- The top of a delivery robot. Cabinets of up to 40 kg are bolted on and swapped often, and drinks get spilled on it. 300 a year.
- Datum: deck centre. Weight this high harms stability.
- Cabinet: flat base, four M6 bolts on a 230 mm square.
- Columns below, 16 mm thick and tapped M5, at (±100, ±122).
- Centre: a socket with a body 49.4 mm in diameter, flush with the top. Its sealed flange lies against the underside, with M3 screws on a 46 mm square.
- A cover hangs below on four M4 studs at 162 mm radius, on both axes.
- Round the edge is a trim ring with an opening of 176 mm radius. A 3 mm foam strip between them should be squeezed by a third.
- Nothing may stand above the top face.

Weight is unwelcome up here, so the deck is aluminium: a 6 mm disc of 5052, laser cut. Its radius is 174 mm, which leaves the foam strip 2 mm.

The cabinet's bolts land 16.6 mm from the columns' axes. A quarter of the load, 98 N, bends the plate there with only 1.6 N m. The thickness serves the holes instead: an M5 countersink is nearly 3 mm deep and leaves about 3 mm under it.

Repeated bolting would wear threads in aluminium, so four holes take blind steel nuts pressed in from below. Being blind, they also keep spills out. Their centres lie 11.4 mm from the edge. These holes are 8.75 mm, +0.08/0: the shank of a self-clinching M6 nut must enter freely before it is pressed, and a hole of 8.7 mm would be 0.05 mm too small for that.

The socket gets a 50 mm hole, and its flange screws up into M3 threads, so no heads show. The cover's studs have M4 threads. The top edges are broken by 0.4 mm, for hands and for the paint. Sealing at the threaded holes has to be tested.

CAD program (CadQuery, mm):

```python
"""Deck."""

import cadquery as cq

DECK_R = 174
CLEAR = {3: 3.4, 4: 4.5, 5: 5.5, 6: 6.6}
SINK = {4: 8.96, 5: 11.2}  # ISO 10642 heads
CLINCH_HOLE = 8.75  # +0.08/0, so that the M6 nut's shank enters freely
EDGE_BREAK = 0.4  # on the top face, which lies open to the hand
DECK_T = 6
CAP_SCREW_R = 162
UPPER_SPACER_X = 100
UPPER_SPACER_Y = 122
MODULE_SQUARE = 230
MODULE_HOLE = 50
MODULE_SCREWS = 46

deck = (
    cq.Workplane("XY")
    .circle(DECK_R)
    .circle(MODULE_HOLE / 2)
    .extrude(DECK_T)
    .faces(">Z")
    .workplane(origin=(0, 0, DECK_T))
    .rarray(MODULE_SQUARE, MODULE_SQUARE, 2, 2)
    .hole(CLINCH_HOLE)
)

# Tapped holes
deck = (
    deck.faces(">Z")
    .workplane(origin=(0, 0, DECK_T))
    .rarray(MODULE_SCREWS, MODULE_SCREWS, 2, 2)
    .hole(3)
    .faces(">Z")
    .workplane(origin=(0, 0, DECK_T))
    .polarArray(CAP_SCREW_R, 0, 360, 4)
    .hole(4)
)

deck = deck.faces(">Z").edges().chamfer(EDGE_BREAK)

# Countersunk holes for the upper spacers
result = (
    deck.faces(">Z")
    .workplane(origin=(0, 0, DECK_T))
    .rarray(2 * UPPER_SPACER_X, 2 * UPPER_SPACER_Y, 2, 2)
    .cskHole(CLEAR[5], SINK[5], 90)
)
```
